Glossy cover on a robotic mower's floating shell. It frames a fixed console and lifts off by hand to reach a knob. Origin: ground under the axle; x rearward, z up, mm.

- Shell recess: 2.6 deep, 0.5 outside corners (x, ±y, radius) (−322, 66, 20), (−125, 88, 70), (−70, 56, 22). Its ledge reaches 4.5 inside them.
- Skin height at x = −320, −250, −170, −100, −40: 216, 226, 234, 239, 243 on the centre line, lower by 8, 9, 10, 9, 6 at y = 100, growing with y².
- Shell magnets, 6 × 3, at (−298, ±58), tops at z = 208, each flush with the floor of a round cup 9.8 wide.
- Console: top at 225.5, 62 wide at x = −229 and 90 wide at −108; sides spread 8° downward to a deck at 190.
- Knob above the same deck, which does not move with the shell either: 45 wide, centred at (−285, 0), top at z = 206, with a screw head in its middle up to z = 208.2.
- The shell moves 10 along x each way and turns 0.8° about x = 120.
- Outdoors; 20,000 a year.

The console stays still while this cover moves with the shell, so the gap round it decides the shape. I give the cover a funnel-shaped well with walls at 25°, open at its foot. The foot slopes by 5° with the skin. At its front it clears the console by about 12 mm, against 10 mm of travel, and its foot lies about 10 mm above the deck there.

The plate follows the skin and is 2.8 mm thick. It stands 0.3 mm proud, with 0.1 mm left under it in the recess. The well's wall is about 2.4 mm.

Two round sockets at the front hold 6 × 3 mm magnets that meet the shell's at z = 208. The cover lifts off without a tool, and there is no hinge or latch to break.

Polycarbonate moulds to a high gloss and takes knocks. It must be a UV-stabilised grade, as the plain one dulls and turns brittle in the sun. Everything opens along z, so a plain two-part mould makes it. A socket that is solid above its magnet makes the plastic about 4 mm thick there, against 2.8 mm in the plate, and a sink mark shows in the gloss. So I core each socket above its magnet, 5.2 mm wide up to z = 212. The smooth skin runs about 1.6 mm under the listed heights here, at z = 214.7, and the plate stands 0.3 mm proud of it, so about 3 mm is left over the core. A higher core would thin the plate. The magnet still stops on a ledge 0.4 mm wide.

The socket is 8.4 mm wide outside, which makes its wall 1.7 mm beside the core, 0.6 of the plate; at 9.2 mm it would be 2.1 mm. It has 0.7 mm of play all round in the shell's cup, more than the 0.5 mm round the plate, so the edge of the recess places the cover.

The part in CadQuery (millimetres):

```python
"""Bezel."""

import math
import cadquery as cq
from cadquery import Vector


def both(*places):
    """Each place on the left and on the right."""
    return [(p[0], side * p[1], *p[2:]) for p in places for side in (-1, 1)]


MAGNET_D, MAGNET_H = 6, 3
TAIL_Y = 183
TAIL_BOW = 18  # how far the shell's tail bows out in the middle
ROOF = [(-400, 191, 5), (-360, 205, 6), (-320, 216, 8), (-250, 226, 9), (-170, 234, 10), (-100, 239, 9), (-40, 243, 6), (20, 243, 4)]
RIBS = [((-443, 0, 95), (-404, 0, 144), (-381, 0, 197), 0),
        ((-441, 56, 95), (-402, 46, 144), (-379, 38, 197), 12),
        ((-436, 106, 95), (-394, 85, 145), (-372, 72, 197), 24),
        ((-411, 143, 97), (-370, 113, 146), (-350, 95, 198), 37),
        ((-360, 163, 101), (-325, 126, 150), (-308, 103, 201), 52),
        ((-280, 172, 112), (-258, 136, 160), (-246, 109, 207), 70),
        ((-212, 177, 122), (-197, 145, 170), (-184, 114, 213), 87),
        ((-165, 180, 126), (-157, 151, 174), (-137, 119, 218), 103),
        ((-143, 181, 126), (-138, 153, 176), (-111, 123, 221), 119)]
LIP_R, LIP_Y = 137, 181
FENDER = [183, 166, 153, 150, 147, 139, 133, 131, 127, 120, 113, 103]
LANES = [(0.25, 135), (0.6, 160), (1.3, 205), (2, 250)]
TAIL = [(8, 245, 241, 0), (58, 236, 231, 0), (101, 204, 201, 0.7), (128, 162, 161, 1.05), (142, 115, 115, 1.05)]  # x, z in the middle and at the side, share of the bow
BEZEL = [(-322, 66, 20), (-125, 88, 70), (-70, 56, 22)]
WELL = [(-257, 54, 8), (-122, 71, 50), (-81, 48, 18)]
BEZEL_WALL, WELL_FOOT, WELL_TILT, WELL_SLOPE = 2.5, 221.5, 5, 25
BEZEL_MAGNETS, BEZEL_SEAT, BEZEL_CORE = both((-298, 58)), 208, 212  # the core ends just under the plate
AXLE_Z = 105


def mix(a, b, share):
    return a + (b - a) * share


def lean(length, degrees):
    return abs(length) * math.tan(math.radians(degrees))


def mirrored(half):
    """The whole outline from its right half, anticlockwise."""
    return [(x, -y, r) for x, y, r in half] + half[::-1]


def outline(corners, inset=0, z=0):
    """A closed wire through anticlockwise corners (x, y, radius), drawn in by inset."""
    arcs = []
    for before, (x, y, r), after in zip(corners[-1:] + corners, corners, corners[1:] + corners[:1]):
        a = Vector(x - before[0], y - before[1]).normalized()
        b = Vector(after[0] - x, after[1] - y).normalized()
        turn, inward = a.getAngle(b), (b - a).normalized()
        at = Vector(x, y) + inward * (inset / math.cos(turn / 2))
        r = max(r - inset, 0.3)
        run = r * math.tan(turn / 2)
        arcs.append((at - a * run, at + inward * (r * (1 / math.cos(turn / 2) - 1)), at + b * run))
    wire = cq.Workplane(origin=(0, 0, z)).moveTo(arcs[-1][2].x, arcs[-1][2].y)
    for start, middle, end in arcs:
        wire = wire.lineTo(start.x, start.y).threePointArc(middle, end)
    return wire.close()


def turned(profile):
    """A section (r, z), revolved about z."""
    return cq.Workplane("XZ").polyline(profile).close().revolve(360, (0, 0), (0, 1))


def peg(d, z0, z1, draft=0):
    """A round of diameter d at z0, narrowed by the draft towards z1."""
    return turned([(0, z0), (d / 2, z0), (d / 2 - lean(z1 - z0, draft), z1), (0, z1)])


def tangent(line, k):
    return sum(((line[i + 1] - line[i]).normalized() for i in (k - 1, k) if 0 <= i < len(line) - 1), Vector()).normalized()


def roof(x, y):
    a, b = next(((a, b) for a, b in zip(ROOF, ROOF[1:]) if x <= b[0]), ROOF[-2:])
    share = (x - a[0]) / (b[0] - a[0])
    return Vector(x, y, mix(a[1], b[1], share) - mix(a[2], b[2], share) * (y / 100) ** 2)


def handles():
    """The handles of each rib, which climbs from below the crease over shoulder and roof to the tail."""
    def tail(y):
        bow = TAIL_BOW * (1 - (y / TAIL_Y) ** 2)
        return [Vector(x + share * bow, y, mix(middle, side, min(y / 100, 1) ** 2)) for x, middle, side, share in TAIL]

    ribs = []
    for *points, lane in RIBS:
        crease, sill, shoulder = [Vector(p) for p in points]
        turn = roof(mix(shoulder.x, -45, 0.5), lane)
        top = [mix(shoulder, turn, min(run / (turn - shoulder).Length, most)) for run, most in ((12, 0.3), (45, 0.65))]
        ribs.append([*(mix(crease, sill, s) for s in (-0.5, 0.25, 0.85)), *(mix(sill, shoulder, s) for s in (0, 0.15, 0.55, 0.87, 1)),
                     *(roof(p.x, p.y) for p in top), turn, roof(-42, lane), *tail(lane)])
    root = ribs[-1]
    lip = [Vector(LIP_R * math.cos(math.radians(a)), max(LIP_Y, p.y + 35), AXLE_Z + LIP_R * math.sin(math.radians(a))) for a, p in zip(FENDER, root)]
    ribs += [[mix(a, b, share) for a, b in zip(root, lip)] + tail(y) for share, y in LANES]
    return [[Vector(p.x, -p.y, p.z) for p in line] for line in ribs[:0:-1]] + ribs


def bspline(poles):
    """A cubic B-spline with even knots, clamped to its first and last pole."""
    def second(a, b, c):
        return a * (1 / 4) + b * (7 / 12) + c * (1 / 6)

    inner = [(a + b * 4 + c) * (1 / 6) for a, b, c in zip(poles[2:-4], poles[3:-3], poles[4:-2])]
    points = [poles[0], second(*poles[1:4]), *inner, second(*poles[-2:-5:-1]), poles[-1]]
    ends = [(poles[1] - poles[0]) * 3, (poles[-1] - poles[-2]) * 3]
    return cq.Edge.makeSpline(points, tangents=ends, parameters=[float(k) for k in range(len(points))], scale=False)


def skin(depth):
    """The top surface, lofted through the ribs, at a depth below the outside."""
    net = handles()
    net = [[p - tangent(line, j).cross(tangent([other[j] for other in net], i)).normalized() * depth for j, p in enumerate(line)] for i, line in enumerate(net)]
    sections = []
    for k in range(3 * (len(net) - 3) + 1):
        i = min(k // 3, len(net) - 4)
        t = k / 3 - i
        shares = [(1 - t) ** 3, 3 * t ** 3 - 6 * t * t + 4, -3 * t ** 3 + 3 * t * t + 3 * t + 1, t ** 3]
        blend = [sum((net[i + m][j] * (share / 6) for m, share in enumerate(shares)), Vector()) for j in range(len(net[0]))]
        sections.append(cq.Wire.assembleEdges([bspline(blend)]))
    return cq.Solid.makeLoft(sections).Faces()[0]


def body(depth):
    """The mower's outer body around the bezel, shrunk by a depth."""
    block = cq.Workplane(origin=(-196, 0, 210)).box(280, 184, 120).val()
    return cq.Workplane(obj=min(block.split(skin(depth)).Solids(), key=lambda solid: solid.Center().z))


def well(grow, z0=0):
    """The bezel's well, which rises and widens from a sloping foot."""
    ends = [outline(mirrored(WELL), 11.2 - grow - z * lean(1, WELL_SLOPE), z).val() for z in (z0, 38)]
    return (
        cq.Workplane(obj=cq.Solid.makeLoft(ends, True))
        .rotate((0, 0, 0), (0, 1, 0), -WELL_TILT)
        .translate((0, 0, WELL_FOOT))
    )


inside = body(1.5)
bezel = (
    outline(mirrored(BEZEL), z=190).extrude(70)
    .intersect(body(-0.3))
    .cut(body(BEZEL_WALL))
    .union(well(2.6).intersect(inside))
    .cut(well(0, -2))
)

# Sockets for the magnets that keep it on, cored above them against sink marks in the gloss
socket = peg(8.4, BEZEL_SEAT, 225, -1)
bore, ledge = MAGNET_D / 2 + 0.05, BEZEL_SEAT + MAGNET_H
core = turned([(0, BEZEL_SEAT), (bore, BEZEL_SEAT), (bore, ledge), (2.6, ledge), (2.55, BEZEL_CORE), (0, BEZEL_CORE)])
for x, y in BEZEL_MAGNETS:
    bezel = bezel.union(socket.translate((x, y, 0)).intersect(inside)).cut(core.translate((x, y, 0)))

result = bezel
```
